Job: cover the top and rear of a measuring machine's beam, with the motor, belt and cable chain behind it, and come off alone for service.

All positions are from the beam's left end on its centre line; x right, y to the rear, z up. The beam is 1518 mm long, with an 8 mm thick cap on each end. The caps have M4 threads at mid-thickness: on the rear edge at z ±130, on the top edge at y -30 and 170. Their edges lie at y 223 and z 173.

The cable chain reaches y 218. The motor's end is at y 216, x 1445 to 1498, z -42 to 12, and it must lose its heat. A tray closes the bottom at z -170. The carriage's neck passes at y -79 to -106, and its hood at z 180. 100 a year.

Two faces need closing, so one bend does it: 2 mm 5052 sheet, laser cut and painted. Light alloy matters because the cover travels with the bridge.

The sheet rests on the caps' edges, which puts its outside at y 225 and z 175. That leaves 5 mm to the chain, 7 mm to the motor and 5 mm under the hood. The top stops at y -60, 19 mm from the carriage's neck, and the rear face runs down to z -170, level with the tray.

It is 1534 mm long and covers both caps, so eight M4 screws at the ends are all that hold it, and they are all reached from outside. Seven slots, 6 mm high and 86 mm long, sit at z 30 to 120 just above the motor, where warm air rises.

The part in CadQuery (millimetres):

```python
"""Rear cover. Comes off by itself, and lays the top and rear ways and the X drive open."""

import cadquery as cq

CLEAR = {3: 3.4, 4: 4.5, 5: 5.5, 6: 6.6, 8: 9, 10: 11}
BEAM_L = 1518
COVER_T = 2
COVER_R = 2
COVER_TOP = 175
COVER_REAR = 225
REAR_COVER_LOW = -170
SLOT_REAR = -60
VENT, VENT_X, VENT_ZS = (6, 80), 1450, range(30, 121, 15)  # over the X motor
END_CAP_T = 8

SCREW_XS = (-END_CAP_T / 2, BEAM_L + END_CAP_T / 2)
REAR_SCREWS = [(x, z) for x in SCREW_XS for z in (-130, 130)]
TOP_SCREWS = [(x, y) for x in SCREW_XS for y in (-30, 170)]

# The section of the bent sheet
bend = COVER_R + COVER_T
cover = (
    cq.Workplane("YZ", origin=(-END_CAP_T, 0, 0))
    .moveTo(COVER_REAR, REAR_COVER_LOW)
    .lineTo(COVER_REAR, COVER_TOP - bend)
    .tangentArcPoint((COVER_REAR - bend, COVER_TOP), relative=False)
    .lineTo(SLOT_REAR, COVER_TOP)
    .lineTo(SLOT_REAR, COVER_TOP - COVER_T)
    .lineTo(COVER_REAR - bend, COVER_TOP - COVER_T)
    .tangentArcPoint((COVER_REAR - COVER_T, COVER_TOP - bend), relative=False)
    .lineTo(COVER_REAR - COVER_T, REAR_COVER_LOW)
    .close()
    .extrude(BEAM_L + 2 * END_CAP_T)
)

rear = cq.Workplane("XZ", origin=(0, COVER_REAR, 0))
top = cq.Workplane("XY", origin=(0, 0, COVER_TOP))

width, travel = VENT
vents = rear.pushPoints([(VENT_X, z) for z in VENT_ZS]).slot2D(travel + width, width).extrude(COVER_T)
rear_holes = rear.pushPoints(REAR_SCREWS).circle(CLEAR[4] / 2).extrude(COVER_T)
top_holes = top.pushPoints(TOP_SCREWS).circle(CLEAR[4] / 2).extrude(-COVER_T)

result = cover.cut(vents).cut(rear_holes).cut(top_holes)
```
